- Keeps an adjusting needle from leaving a pneumatic cylinder's cap, while the setter can still reach it.
- Datum: the cap's outer face, which nothing may stand above.
- The hole is tapped M10x0.75 with 3.5 mm of full thread, then 9.2 mm plain to a floor at 7 mm.
- A conical mouth, 8.2 mm wide, opens in the middle of that floor.
- The needle's head, 5.6 mm in diameter, moves up and down through the retainer. Its 7.4 mm collar must stop against the underside at 7 mm.
- Air at 12 bar pushes the needle out with 53 N. A hard hand on the key may jack it out with about 2.3 kN.
- Wiped with damp cloths.
- Needed: 40,000 a year.

Jacking by hand, not air, sets the load, and the thread has to carry it. With about 3 mm of full M10 thread engaged, 2.3 kN shears the cap's aluminium at roughly 2,300/(π × 10 × 3) = 24 MPa. The jacked collar also drags the retainer round the way it unscrews, with about 2,300 × 0.15 × 3.5 mm = 1.2 N·m at a friction of 0.15, so the retainer's thread is set in threadlocker.

One hexagon, 6.06 mm across flats, runs right through. It takes a 6 mm key for fitting and then leaves room for the 5.6 mm head. Across its corners it measures 7.0 mm, so the 7.4 mm collar cannot pass.

The part is 7 mm long and ends flush. Below the thread a plain 9 mm nose seats on the floor of the hole, which fixes the needle's stop at 7 mm whatever the thread's start. Stainless 303 withstands the damp and cuts well: the ring is drilled, turned, threaded and parted off in one chucking, then broached.

The part in build123d (millimetres):

```python
"""Needle retainer. Screwed in over the shut needle, which then cannot be turned out."""

from build123d import *

KEY_PLAY = 0.06  # the hexagon over its key
RETAINER_D = 10
RETAINER_THREAD_L = 3.5
RETAINER_L, RETAINER_NOSE_D, RETAINER_KEY = 7, 9, 6 + KEY_PLAY  # its nose seats on the floor of its hole


def turned(*outline):
    """An outline of (diameter, z) points, revolved about z."""
    with BuildPart() as part:
        with BuildSketch(Plane.XZ):
            Polygon(*[(d / 2, z) for d, z in outline], align=None)
        revolve(axis=Axis.Z)
    return part.part


def retainer_outline():
    """From its nose up to its top."""
    run_in = (RETAINER_D - RETAINER_NOSE_D) / 2
    return [(RETAINER_NOSE_D, -RETAINER_L), (RETAINER_NOSE_D, -RETAINER_THREAD_L - run_in), (RETAINER_D, -RETAINER_THREAD_L), (RETAINER_D, -run_in), (RETAINER_NOSE_D, 0)]


with BuildPart() as ring:
    add(turned((0, -RETAINER_L), *retainer_outline(), (0, 0)))
    with BuildSketch():
        RegularPolygon(RETAINER_KEY / 2, 6, major_radius=False)
    extrude(amount=-RETAINER_L, mode=Mode.SUBTRACT)

result = ring.part
```
